In a vane drive, one fixed block must part the pressure side from the exhaust side. The round chamber is 24 in diameter and 12.5 high, with 1.5 rounds at floor and ceiling, and a 7.94 hub turns in its middle. Its two halves meet at mid-height, where a lead-in 0.8 long in each widens the wall by up to 0.08 all round; the seal must fill that too.

The block fills the gap from hub to wall on one side. It carries a nitrile frame seal, 1.5 thick and 1.6 deep, which must be squeezed 0.25 against hub, wall, floor and ceiling. Two 2 mm dowels hold it, 3.1 either side of its mid-plane and, measured along that plane, 8.2 out from the axis. Air enters on each side through 2 mm drillings centred 5.5 from the mid-plane, which must stay open. The pressure difference reaches 0.7 MPa and changes sides with every swing. The chamber is anodised aluminium and must not be scratched. 1,500 a year.

The air pushes on 8.0 × 12.5 = 100 mm², so 70 N at 0.7 MPa, shared by two dowels. Glass-filled PBT carries that, is stiff enough to back the seal, and moulds to this shape.

The seal does the sealing, so the block keeps clear: 0.2 from hub and wall, 0.1 from floor and ceiling. It is 10.4 wide and narrows to 5.4 at the hub. The flanks leave about 1.3 of each 2 mm airway open. The dowel holes are 2.15, with about 1 mm of wall to the groove and to the flank.

The mould parts at mid-height, with half a degree of draft each way. A parting line across the seal's groove would leak, so the groove is moulded with stock and then milled all round. It ends up 2.1 wide, with its floor 1.35 inside the chamber's walls, which gives a 1.6 seal its 0.25 of squeeze. In the lead-in at the joint 0.17 of that is left, a tenth of the seal's depth, so the seal still fills it.

The part in build123d (millimetres):

```python
"""Chamber stopper. The seal's groove is moulded with stock and then milled, so that no parting line crosses it."""

import math
from build123d import *

DRAFT = 1
CHAMBER_D, CHAMBER_H, CHAMBER_R = 24, 12.5, 1.5
HUB_D = 7.94
DIVIDER_W, DIVIDER_NOSE, DIVIDER_KNEE, DIVIDER_GAP = 10.4, 5.2, -6.5, 0.2
DIVIDER_GROOVE_W = 2.1
DIVIDER_SEAL_W = 1.6
DIVIDER_SQUEEZE = 0.25
DIVIDER_PIN_X = 3.1
DIVIDER_PIN_Y = -8.2
DIVIDER_HOLE = 2.15
DIVIDER_FLOOR = DIVIDER_SQUEEZE - DIVIDER_SEAL_W  # of the groove, from the chamber's walls
SIDES = (-1, 1)
DIVIDER_HOLES = [(i * DIVIDER_PIN_X, DIVIDER_PIN_Y) for i in SIDES]
DOWN = (Align.CENTER, Align.CENTER, Align.MAX)


def level(z, points):
    return [(x, y, z) for x, y in points]


def drilled(d, depth):
    """A hole below each current place."""
    Cylinder(d / 2, depth, align=DOWN, mode=Mode.SUBTRACT)


def divider_frame(grow):
    """The chamber's radial section in front of the hub, so much larger all round."""
    with BuildSketch(Plane.YZ) as frame:
        with Locations((-(CHAMBER_D + HUB_D) / 4, 0)):
            Rectangle((CHAMBER_D - HUB_D) / 2 + 2 * grow, CHAMBER_H + 2 * grow)
        fillet(frame.vertices().group_by(Axis.X)[0], max(CHAMBER_R + grow, 0.5))
    return frame.sketch


stock = 0

with BuildPart() as stopper:
    with BuildSketch():
        nose = -math.sqrt(HUB_D ** 2 - DIVIDER_NOSE ** 2) / 2
        Polygon((DIVIDER_NOSE / 2, nose), (-DIVIDER_NOSE / 2, nose), (-DIVIDER_W / 2, DIVIDER_KNEE), (-DIVIDER_W / 2, -CHAMBER_D),
                (DIVIDER_W / 2, -CHAMBER_D), (DIVIDER_W / 2, DIVIDER_KNEE), align=None)
        Circle(HUB_D / 2 + DIVIDER_GAP, mode=Mode.SUBTRACT)
        Circle(CHAMBER_D / 2 - DIVIDER_GAP, mode=Mode.INTERSECT)
    extrude(amount=CHAMBER_H / 2 - DIVIDER_GAP / 2, taper=DRAFT / 2)
    fillet(stopper.faces().sort_by(Axis.Z)[-1].edges().sort_by(Axis.Y)[0], CHAMBER_R)
    mirror(about=Plane.XY)
    with BuildPart(mode=Mode.SUBTRACT):
        extrude(divider_frame(1), DIVIDER_GROOVE_W / 2 - stock, both=True)
        extrude(divider_frame(DIVIDER_FLOOR + stock), DIVIDER_GROOVE_W / 2, both=True, mode=Mode.SUBTRACT)
    with Locations(level(CHAMBER_H / 2, DIVIDER_HOLES)):
        drilled(DIVIDER_HOLE, CHAMBER_H)

result = stopper.part
```
